Two small lamps on a circuit board inside a prosthetic hand must be seen as two light bars on its back. The lamps sit 7 mm apart on the board's top face. Above them the hand's black cover, 2.2 mm thick and gently domed, has its outer skin about 24 mm over the board. It has two round-ended slots, each centred over its lamp and lying across the line between them, 11.2 x 3.8 mm and 16.2 x 4.2 mm. The part is fitted from inside, must end flush with the skin, and keeps splashes out of the slots. Make 200 a year.

The light has to cross about 20 mm of dark space and then fill two slots in a domed skin. I make it one piece in translucent resin, because a printer follows the dome directly and 200 a year would not repay a mould.

The bars are 11 x 3.6 and 16 x 4 mm, 0.1 mm clear all round in their slots, with tops cut to the cover's outer surface. Behind them a common plate, 14 x 19 mm, follows the inside of the cover with 0.1 mm left for glue. It sets the depth, joins both bars so they cannot be mixed up, and closes the slots.

From the plate two 3 mm rods reach down over the lamps. They stop 3 mm above the board, which leaves room for the lamps.

The part in CadQuery (millimetres):

```python
"""Light guide.

The origin is on the wrist's axis, at the hand's rear end: x towards the fingers, y towards the little finger, z out of the back of the hand.
The board's top face is at z = 1.2, and the lamps are at x = 17 and 24, y = 0.5.
"""

import math
import cadquery as cq


def cos(degrees):
    return math.cos(math.radians(degrees))


def sin(degrees):
    return math.sin(math.radians(degrees))


def polar(radius, degrees):
    return radius * cos(degrees), radius * sin(degrees)


BOARD_T = 1.2
HAND_ROWS = [
    (0, 25.5, [polar(25.5, a) for a in (69, 35, -23, -64, -123, -160, 147, 113)]),
    (15, 42, [(11, 24), (24, 15), (27, -10), (12, -25), (-22, -25), (-33, -12), (-31, 13), (-13, 23.5)]),
    (30, 60, [(13, 23), (27, 15), (29, -11), (15, -25), (-28, -25), (-42, -12), (-39, 12), (-17, 22.5)]),
    (45, 70, [(13, 22), (28, 14), (30, -11), (16, -25), (-30, -25), (-45, -12), (-43, 12), (-20, 21.5)]),
    (60, 75, [(13, 21), (28, 13), (30, -11), (17, -25), (-32, -25), (-46, -12), (-45, 13), (-20, 20.5)]),
    (74, 75, [(13, 19), (28, 13), (30, -11), (17, -25), (-33, -24), (-47, -12), (-46, 13), (-20, 19)]),
    (88, 75, [(12, 17), (28, 12), (29, -10), (17, -23), (-33, -23), (-47, -11), (-47, 13), (-20, 17)]),
]
HAND_WALL = 2.2
LIGHT_BARS, LIGHT_Y = [(17, 11, 3.6), (24, 16, 4)], 0.5  # x, length, width
CHASSIS_TOP = -10
CHASSIS_T = 2
STANDOFF_L = 12
CONTROLLER_Z = CHASSIS_TOP - CHASSIS_T + STANDOFF_L


def hand_section(x, bulge, corners, inset):
    points = [cq.Vector(x, y, z) for y, z in corners]
    outs = [cq.Vector(1, 0, 0).cross(b - a).normalized() for a, b in zip(points, points[1:] + points[:1])]
    points = [p - (a + b) * (inset / (1 + a.dot(b))) for p, a, b in zip(points, outs[-1:] + outs[:-1], outs)]
    return cq.Wire.assembleEdges([
        cq.Edge.makeThreePointArc(a, (a + b) * 0.5 + out * ((b - a).Length ** 2 / (8 * (bulge - inset))), b)
        for a, b, out in zip(points, points[1:] + points[:1], outs)
    ])


def hand_body(inset):
    """The faceted hand, this far under its skin."""
    return cq.Workplane(obj=cq.Solid.makeLoft([hand_section(*row, inset) for row in HAND_ROWS]))


(first, *_), (last, length, _) = LIGHT_BARS

bars = cq.Workplane("XY", origin=(0, 0, 20))
for x, bar_length, bar_width in LIGHT_BARS:
    bars = bars.moveTo(x, LIGHT_Y).slot2D(bar_length, bar_width, 90)
bars = bars.extrude(10).intersect(hand_body(0))

flange = (
    cq.Workplane("XY", origin=((first + last) / 2, LIGHT_Y, 19.8))
    .box(last - first + 7, length + 3, 30 - 19.8, centered=(True, True, False))
    .intersect(hand_body(HAND_WALL + 0.1))
)

# pipes down to the lamps
pipes_z = CONTROLLER_Z + BOARD_T + 3
pipes = (
    cq.Workplane("XY", origin=(0, 0, pipes_z))
    .pushPoints([(x, LIGHT_Y) for x in (first, last)])
    .circle(3 / 2)
    .extrude(20 - pipes_z)
)

result = flange.union(bars).union(pipes)
```
